Body panel for one cut corner of a transfer cart, carrying the charging hatch and status lamps. It takes knocks and helps to carry the deck's edge. 20 a year.

Corner face: 594 wide, at 45° to the side; u runs from the sharp outer corner at the nose, z from the floor. There it is welded to the 6 mm end panel, which stands at 45° to it, inner edge to inner edge. It spans z 100 to the deck rim at 888. Along the side the panel continues 680 from the corner, under a channel at z 638.

- Hatch: 180 x 312, round-topped, foot at u 111, z 325.
- Hinge screws M4: u 34, 58, 164, 188, z 308.25.
- Catch screws M3: u 105 and 117, z 657.6.
- Three lamps at u 292, z 685, 718, 751: M3 screws 145 apart, 5 mm lead in the middle, grommet hole 8.
- Side: an enclosure 468 wide, z 184 to 630, its middle 374 from the corner, shows through. A cable's grommet needs a 14 hole, 85 from the corner, z 520.

One sheet bent once by 45° replaces two panels and a welded seam on the corner that gets knocked most. It is 6 mm S235, laser cut, with an inside bend radius of 8. Six millimetres also gives the M3 and M4 screws enough thread, so hinges, catch and lamps need no nuts behind.

The face stands to z 888 but the side stops at 638. Above that height I cut the tall part back 3 mm from the bend, so the brake forms only the low part.

The hatch's opening follows its shape with 1.5 all round. The enclosure's opening is 471 wide and runs out through the top edge: the enclosure ends 8 below the channel, and a strip that thin would only bend. 82 of sheet stays beneath it and ties the two legs together. The small threads are drilled in a jig after bending.

The part in FreeCAD (millimetres):

```python
"""Hatch corner skirt.

x runs from the fold toward the nose, so the brief's u is 594 - x; y is the height above the floor, the brief's z.
The outer face lies on z = 0, and z points into the cart. The sheet stops 2.5 short of u = 0, where its inner edge meets the end panel's.
"""

import math
import FreeCAD as App
import Part
from FreeCAD import Vector

Y = Vector(0, 1, 0)
Z = Vector(0, 0, 1)
SIDES = (-1, 1)
LENGTH = 8400
CORNER = 420
DECK_Z = 900
DECK_T = 12
SEAM = 3
SKIRT_Z, SKIRT_T, SKIRT_BEND_R = 100, 6, 8
NOSE_X = LENGTH / 2
SIDE_X = NOSE_X - CORNER
CORNER_ANGLE = 45
CORNER_W = CORNER / math.cos(math.radians(CORNER_ANGLE))
MITRE = math.tan(math.radians(CORNER_ANGLE / 2))
TOP_Z = DECK_Z - DECK_T
CHANNEL_H = 250
CHANNEL_Z = TOP_Z - CHANNEL_H
SKIRT_JOINTS = (2060, 3100)
HINGE_X = 3725
ARM_CABLE_HOLE = 14
SKIRT_CABLE_AT = (30, 520)
LATCH_W, LATCH_REACH, LATCH_SCREW = 20, 19.5, 3
LATCH_DRAW = 0.3
DRIVE_BOX_W, DRIVE_BOX_H = 468, 446
DRIVE_BOX_X, DRIVE_BOX_Z = 3406, 407  # its middle, from the cart's middle and the floor
HATCH_W = 180
HATCH_H = 312
HATCH_U = 111
HATCH_Z = 325
HATCH_GAP = 1.5
HATCH_LATCH_Z = 630
CATCH_Z = HATCH_LATCH_Z + LATCH_REACH + LATCH_DRAW
BUTT_FIX = (16, 12)
BUTT_PITCH = 130
LAMP_AT = (292, 718)
LAMP_PITCH = 33
LAMP_FIX = 145
LAMP_HOLE = 8


def drill(piece, points, d):
    """Cuts a set of holes through the sheet, along z."""
    return piece.cut([Part.makeCylinder(d / 2, SKIRT_T, point, Z) for point in points])


SKIRT_H = CHANNEL_Z - SKIRT_Z
HINGES_U = [HATCH_U + s * BUTT_PITCH / 2 for s in SIDES]
BUTT_Z = HATCH_Z - HATCH_GAP / 2
LAMPS_Z = [LAMP_AT[1] + k * LAMP_PITCH for k in (1, 0, -1)]


def catch_screws():
    """Screws of a catch plate: x along the pull from where the bail bears, y across."""
    return [Vector(2.6 * LATCH_SCREW, s * 0.3 * LATCH_W, 0) for s in SIDES]


# points and thread diameter of each set
CORNER_HOLES = [
    ([Vector(CORNER_W - u - s * BUTT_FIX[1], BUTT_Z - BUTT_FIX[0], 0) for u in HINGES_U for s in SIDES], 4),
    ([Vector(CORNER_W - HATCH_U - p.y, CATCH_Z + p.x, 0) for p in catch_screws()], LATCH_SCREW),
    ([Vector(CORNER_W - LAMP_AT[0] - s * LAMP_FIX / 2, z, 0) for z in LAMPS_Z for s in SIDES], 3)]


def arch(width, height):
    """An upright slot with a square foot on y = 0."""
    r = width / 2
    shoulder = height - r
    left, right = Vector(-r, shoulder, 0), Vector(r, shoulder, 0)
    foot = Part.makePolygon([left, Vector(-r, 0, 0), Vector(r, 0, 0), right])
    top = Part.Arc(right, Vector(0, height, 0), left).toShape()
    return Part.Face(Part.Wire(foot.Edges + [top]))


hatch = True

outer = SKIRT_BEND_R + SKIRT_T
tangent, side_l = outer * MITRE, SIDE_X - SKIRT_JOINTS[1]

# corner sheet
skirt = Part.makeBox(CORNER_W - SKIRT_T * MITRE - tangent, TOP_Z - SKIRT_Z, SKIRT_T, Vector(tangent, SKIRT_Z, 0))
skirt = skirt.cut(Part.makeBox(SKIRT_T / 2, TOP_Z, SKIRT_T, Vector(tangent, CHANNEL_Z, 0)))  # keeps the tall part clear of the bend
if hatch:
    opening = arch(HATCH_W + 2 * HATCH_GAP, HATCH_H + 2 * HATCH_GAP).extrude(Z * SKIRT_T)
    skirt = skirt.cut(opening.translated(Vector(CORNER_W - HATCH_U, HATCH_Z - HATCH_GAP, 0)))
    skirt = drill(skirt, [Vector(CORNER_W - LAMP_AT[0], z, 0) for z in LAMPS_Z], LAMP_HOLE)
    for points, screw in CORNER_HOLES:
        skirt = drill(skirt, points, screw)

# bend
section = Part.Face(Part.makePolygon([
    Vector(tangent, SKIRT_Z, 0),
    Vector(tangent, CHANNEL_Z, 0),
    Vector(tangent, CHANNEL_Z, SKIRT_T),
    Vector(tangent, SKIRT_Z, SKIRT_T),
    Vector(tangent, SKIRT_Z, 0)]))
bend = section.revolve(Vector(tangent, 0, outer), Y, CORNER_ANGLE)

# side sheet, drawn flat toward -x and then folded about the y axis
side = Part.makeBox(side_l - tangent, SKIRT_H, SKIRT_T, Vector(-side_l, SKIRT_Z, 0))
box_w, box_h = DRIVE_BOX_W + SEAM, 2 * DRIVE_BOX_H + SEAM
side = side.cut(Part.makeBox(box_w, box_h, SKIRT_T, Vector(
    DRIVE_BOX_X - SIDE_X - box_w / 2, DRIVE_BOX_Z + DRIVE_BOX_H / 2 - box_h / 2, 0)))
side = drill(side, [Vector(HINGE_X - SIDE_X - SKIRT_CABLE_AT[0], SKIRT_CABLE_AT[1], 0)], ARM_CABLE_HOLE)
side.rotate(Vector(0, 0, 0), Y, CORNER_ANGLE)

result = skirt.multiFuse([bend, side]).removeSplitter()
Part.show(result)
```
